The first gear after the motor in a floor robot's drive has to turn the motion from level to upright, 3.6 to 1. It spins on a fixed 2 mm steel pin. Take the pin's axis as datum, with z 0 at the boss that it stands on; another boss faces it at z 7.6.

The motor's pinion has 10 teeth, module 0.5, 20°. Its axis is level at z 6.9 and crosses the pin's axis, and its teeth cover 3.6 to 11.3 mm from there. Your gear drives a 45-tooth wheel of the same module, 2.2 thick from z 0, whose axis is 14.25 mm away.

The motor runs at 7,000 rpm with 0.6 N mm, and stalls at 2.8 N mm. The gearbox is greased and closed. Quantity: 300,000 a year.

3.6 to 1 from 10 teeth gives 36 face teeth, with a pitch radius of 9 mm. They stand from radius 8.8 to 10.1, under the motor pinion. The centre distance of 14.25 mm takes 57 teeth in all, so the lower pinion has 12.

Both sets are one acetal moulding, which runs quietly on steel and needs no joint between them. At stall the pinion passes 2.8 x 3.6 = 10 N mm, or 3.4 N at its 3 mm pitch radius. Over 2.2 mm of face that bends a tooth with about 13 MPa.

The pinion is 2.5 long, so the disc above it clears the 45-tooth wheel by 0.3. The disc is 1.3 thick. A 4.4 mm hub goes on up to z 7.3, which leaves 0.3 of end play and guides the gear over its full height, so the disc can't tilt out of mesh. It passes the motor pinion's end with 1.4 mm to spare. The bore is 2.2.

The part in CadQuery (millimetres):

```python
"""Crown wheel."""

from math import acos, cos, degrees, pi, radians, sin, tan
import cadquery as cq

FINE = 0.5
PLAY = 0.2
SHAFT = 2
HUB_D = 4.4
RUN_BORE = SHAFT + PLAY
MODULE, PRESSURE, BACKLASH = 0.5, 20, 0.1
MOTOR_TEETH = 10
CROWN_TEETH = 36
PINION_TEETH = 12
Z_SPLIT = 31.1
FACE = 2.2
END_PLAY = 0.3
Z_GEARS = 24.2
FIRST_H = 7.3


def polar(radius, angle):
    return (radius * cos(radians(angle)), radius * sin(radians(angle)))


def turned(profile):
    """Revolves a profile of (radius, z) about the z axis."""
    return cq.Workplane("XZ").polyline(profile).close().revolve(360, (0, 0, 0), (0, 1, 0))


def involute(angle):
    return tan(angle) - angle


def half_tooth(teeth, radius, backlash):
    """Half the angle of an involute tooth at a radius."""
    pitch = MODULE * teeth / 2
    base = pitch * cos(radians(PRESSURE))
    return (pi * MODULE - backlash) / 4 / pitch + involute(radians(PRESSURE)) - involute(acos(min(base / radius, 1)))


def spur(teeth):
    """Outline of a spur gear with a tooth on +x."""
    pitch = MODULE * teeth / 2
    root, tip = pitch - 1.25 * MODULE, pitch + MODULE
    start = pitch * cos(radians(PRESSURE))
    middle = (start + tip) / 2

    def at(radius, side, tooth):
        return polar(radius, 360 * tooth / teeth + side * degrees(half_tooth(teeth, radius, BACKLASH)))

    sketch = cq.Workplane("XY").moveTo(*at(root, -1, 0))
    for k in range(teeth):
        sketch = (
            sketch.lineTo(*at(start, -1, k))
            .threePointArc(at(middle, -1, k), at(tip, -1, k))
            .lineTo(*at(tip, 1, k))
            .threePointArc(at(middle, 1, k), at(start, 1, k))
            .lineTo(*at(root, 1, k))
        )
        if k < teeth - 1:
            sketch = sketch.lineTo(*at(root, -1, k + 1))
    return sketch.close()


def crown_root(pinion):
    """Distance from a pinion's axis to the root plane of its crown wheel."""
    return MODULE * (pinion / 2 + 1.25)


def crown_span(teeth):
    return (MODULE * teeth / 2 - 0.2, MODULE * teeth / 2 + 0.4 + teeth / 50)


def crown(teeth, pinion, z_root):
    """Face gear teeth that stand on z_root, one of them on +x. At each radius they are the rack of their pinion."""
    axis, base = z_root + crown_root(pinion), MODULE * pinion / 2 * cos(radians(PRESSURE))
    sections = []
    for radius in crown_span(teeth):
        rolling, pitch = radius * pinion / teeth, 2 * pi * radius / teeth
        half = pitch / 2 - rolling * half_tooth(pinion, rolling, 0) - BACKLASH / 2
        slope = tan(acos(base / rolling))
        flank = [
            (min(max(half - (z - axis + rolling) * slope, 0.1), pitch / 2 - 0.12), z)
            for z in (z_root, z_root + 2.05 * MODULE)
        ]
        corners = [*flank, *[(-w, z) for w, z in reversed(flank)]]
        sections.append(cq.Wire.makePolygon([cq.Vector(radius, y, z) for y, z in corners], close=True))
    tooth = cq.Solid.makeLoft(sections, True)
    return cq.Workplane("XY").polarArray(0, 0, 360, teeth).eachpoint(lambda loc: tooth.moved(loc))


z_root = Z_SPLIT - crown_root(MOTOR_TEETH) - Z_GEARS
z_disc = FACE + END_PLAY

disc = (
    cq.Workplane("XY", origin=(0, 0, z_disc))
    .circle(crown_span(CROWN_TEETH)[1] + 0.15)
    .extrude(z_root - z_disc)
)

hub_foot = HUB_D / 2 + (FIRST_H - z_root) * tan(radians(FINE))
hub = turned([(0, z_root), (hub_foot, z_root), (HUB_D / 2, FIRST_H), (0, FIRST_H)])

lead = 0.2
bore = turned([
    (0, 0),
    (RUN_BORE / 2 + lead, 0),
    (RUN_BORE / 2, lead),
    (RUN_BORE / 2, FIRST_H),
    (0, FIRST_H),
])

result = (
    spur(PINION_TEETH)
    .extrude(z_disc)
    .union(disc)
    .union(crown(CROWN_TEETH, MOTOR_TEETH, z_root))
    .union(hub)
    .cut(bore)
)
```
